For the road, a washing drone's lance lies on the trailer's floor, held by two clips. Its front end carries a water plug with an O-ring that grit would ruin. Design the piece that receives this end, covers the seal, and stops the lance from sliding forward.

- Lance: 22 mm diameter, axis 22 mm above a plywood floor 15 mm thick.
- Its shoulder is the datum. From there a 12 mm nose with the O-ring reaches 18 mm forward.
- A bulkhead stands 60 mm ahead of the datum.
- The lance weighs about 1.3 kg; allow 20 N forward in hard braking.
- It is pushed in lengthwise by hand, often wet and in gloves.
- The nose and O-ring must touch nothing.
- 25 a year.

The seal must stay clean and untouched while something else takes the 20 N. I let the lance's shoulder do the stopping. A 23 mm bore guides the tube with 0.5 mm all round, and a step at its end meets the shoulder.

Beyond the step a 14 mm bore runs 21 mm deep, so the 18 mm nose has 1 mm round it and 3 mm ahead. The far end is closed by a 4 mm wall, which keeps grit out.

The body is 30 mm wide and 46 mm long, on a 4 mm foot that spreads to 60 mm for two tapping screws, one on each side. It ends 25 mm past the shoulder, well short of the bulkhead.

A stepped blind bore in a block with feet would take two set-ups on a mill, and 25 a year don't pay for a mould. Printed PA12 needs neither, and it is kind to the lance's finish.

The model, in CadQuery:

```python
"""Lance cup. It covers the lance's plug and O-ring, and stops the lance under braking.

Origin on the floor, under the lance's axis and at the middle of the cup's length; y points forward, and the lance's shoulder stops at y = -2.
"""

import cadquery as cq

STOW_Z = 22
STOW_SCREW = 23
LANCE_D = 22
NOSE_D = 12


def stow_foot(length):
    return (
        cq.Workplane("XY")
        .box(2 * (STOW_SCREW + 7), length, 4, centered=(True, True, False))
        .edges("|Z")
        .fillet(4)
        .faces(">Z")
        .workplane(origin=(0, 0, 4))
        .pushPoints([(-STOW_SCREW, 0), (STOW_SCREW, 0)])
        .hole(5.3)
    )


body = (
    cq.Workplane("XY")
    .box(30, 46, STOW_Z + 15, centered=(True, True, False))
    .edges("|Y and >Z")
    .fillet(4)
)
lance = cq.Workplane("XZ", origin=(0, -23, STOW_Z)).circle((LANCE_D + 1) / 2).extrude(-21)
nose = cq.Workplane("XZ", origin=(0, -2, STOW_Z)).circle((NOSE_D + 2) / 2).extrude(-21)

result = stow_foot(46).union(body).cut(lance).cut(nose)
```
